- Fixed outer gear of a small planetary reducer. Heights start at the face that rests on the output bearing.
- Three planets: 48 teeth, module 0.3, 20°, profile shift −0.3, centres 9 mm from the axis, from 0.25 to 6.25 mm up.
- Bearing below: only its outer ring may be touched, outside 34 mm diameter. This gear keeps it in place.
- Housing bore: 36.99 mm, in aluminium, up to 4.7 mm. The housing gets hot in use. The gear must stay fast and central in it.
- A 2 mm radial dowel already stands in that bore, axis 2.9 mm up, inner end at radius 17.5 mm. It fixes the gear's angle.
- A bearing plate with a 37.02 mm bore centres on the gear above 4.7 mm.
- Torque to hold: up to 4 N m, both ways.
- Greased, closed gear room; 3,000 a year.

Planets of 48 teeth on a 9 mm orbit call for 108 teeth here. The ring is 42CrMo4, turned from tube bought already tempered, so no heat treatment follows to distort the thin rim. The teeth are broached right through; seat and ends are ground.

- At 6.6 mm wide it covers the planets and stands 1.9 mm out of the bore, where it centres the plate.
- The seat is 37.01 mm, a 0.02 mm press in the housing, with retaining compound. About 50 °C above room temperature the aluminium has outgrown the steel by those 0.02 mm, and from there the compound alone keeps the gear fast and central: it must not be left out.
- The first 2 mm are a slip fit at 36.95 mm. The keyway meets the dowel about 0.8 mm in, so the gear can still be turned to find it before the press begins.
- The keyway leaves 0.8 mm of metal behind the tooth roots.
- Inside 34 mm the lower face is set back 0.2 mm, clear of the bearing's seal.
- The tips are cut back 0.04 mm to stay out of the planets' root fillets.

The part in build123d (millimetres):

```python
"""Ring gear. Fixed internal gear; its rim also retains the output bearing's outer ring and centres the bearing plate."""

import math
from build123d import *

LEAD_IN = 0.3
SLIP = 0.04                     # play of pilots and bonded seats, taken off the shaft
BEARING_SEAT_D = 36.99
OUTER_LIP_D = 34
MODULE = 0.3
PRESSURE_ANGLE = 20
SUN_TEETH = 12
PLANET_TEETH = 48
RING_TEETH = SUN_TEETH + 2 * PLANET_TEETH
SHIFT = 0.3                     # added on the sun, taken off planets and ring
RING_THINNING = 0.018           # off each tooth of the ring, whose mesh also takes up press fit, run-out and the hot carrier's growth
RING_TIP_CUT = 0.04             # the ring's tips are shortened, to stay out of the planets' root fillets
RING_TIP_D = MODULE * (RING_TEETH - 2 - 2 * SHIFT) + 2 * RING_TIP_CUT
RING_ROOT_D = MODULE * (RING_TEETH + 2.5 - 2 * SHIFT)
RING_W, RING_PRESS, RING_RELIEF = 6.6, 0.02, 0.2
RING_OD = BEARING_SEAT_D + RING_PRESS
RING_LEAD_L = 2                         # a slip fit, so that the ring finds its dowel before the press begins
RING_KEYWAY_W, RING_KEYWAY_R = 2.02, 17.3


def polar(radius, degrees):
    return radius * math.cos(math.radians(degrees)), radius * math.sin(math.radians(degrees))


def section(*corners):
    """Half the section of a round piece, from corners (diameter, z) or (diameter, z, chamfer)."""
    points = [Vector(c[0] / 2, c[1]) for c in corners]
    outline = []
    for k, corner in enumerate(corners):
        if len(corner) == 2:
            outline.append(points[k])
        else:
            outline += [points[k] + (points[n % len(points)] - points[k]).normalized() * corner[2] for n in (k - 1, k + 1)]
    with BuildSketch(Plane.XZ) as half:
        with BuildLine():
            Polyline(*outline, close=True)
        make_face()
    return half.sketch


def half_tooth(teeth, shift, thinning, radius):
    """Half the angle, in degrees, that an involute tooth takes up at a radius."""
    alpha = math.radians(PRESSURE_ANGLE)
    local = math.acos(min(1, MODULE * teeth / 2 * math.cos(alpha) / radius))
    at_pitch = (math.pi / 2 + 2 * shift * math.tan(alpha) - thinning / MODULE) / teeth
    return math.degrees(at_pitch + math.tan(alpha) - alpha - math.tan(local) + local)


def gear_outline(teeth, shift, thinning, root_d, tip_d):
    """A spur gear with a tooth on +x; with negative thinning, the hollow of an internal gear."""
    root, tip, step = root_d / 2, tip_d / 2, 360 / teeth
    start = max(root, MODULE * teeth / 2 * math.cos(math.radians(PRESSURE_ANGLE)))

    def on_flank(side, radius):
        return polar(radius, side * half_tooth(teeth, shift, thinning, radius))

    with BuildLine() as tooth:
        for side in (-1, 1):
            ThreePointArc(*[on_flank(side, r) for r in (start, (start + tip) / 2, tip)])
            if start > root:
                Line(on_flank(side, root), on_flank(side, start))
        ThreePointArc(on_flank(-1, tip), (tip, 0), on_flank(1, tip))
        ThreePointArc(on_flank(1, root), polar(root, step / 2), polar(root, step - half_tooth(teeth, shift, thinning, root)))
    with BuildSketch() as outline:
        make_face([edge.rotate(Axis.Z, k * step) for k in range(teeth) for edge in tooth.edges()])
    return outline.sketch


lead_d = BEARING_SEAT_D - SLIP
with BuildPart() as ring:
    revolve(section((OUTER_LIP_D, 0), (lead_d, 0, LEAD_IN), (lead_d, RING_LEAD_L), (RING_OD, RING_LEAD_L), (RING_OD, RING_W),
                    (RING_TIP_D - 1, RING_W), (RING_TIP_D - 1, RING_RELIEF), (OUTER_LIP_D, RING_RELIEF)), Axis.Z)
    hollow = gear_outline(RING_TEETH, -SHIFT, -RING_THINNING, RING_TIP_D, RING_ROOT_D)
    extrude(Rot(0, 0, 180 / RING_TEETH) * hollow, RING_W, mode=Mode.SUBTRACT)
    with Locations((RING_KEYWAY_R, 0)):
        Box(RING_KEYWAY_W, RING_KEYWAY_W, RING_W, align=(Align.MIN, Align.CENTER, Align.MIN), mode=Mode.SUBTRACT)

result = ring.part
```
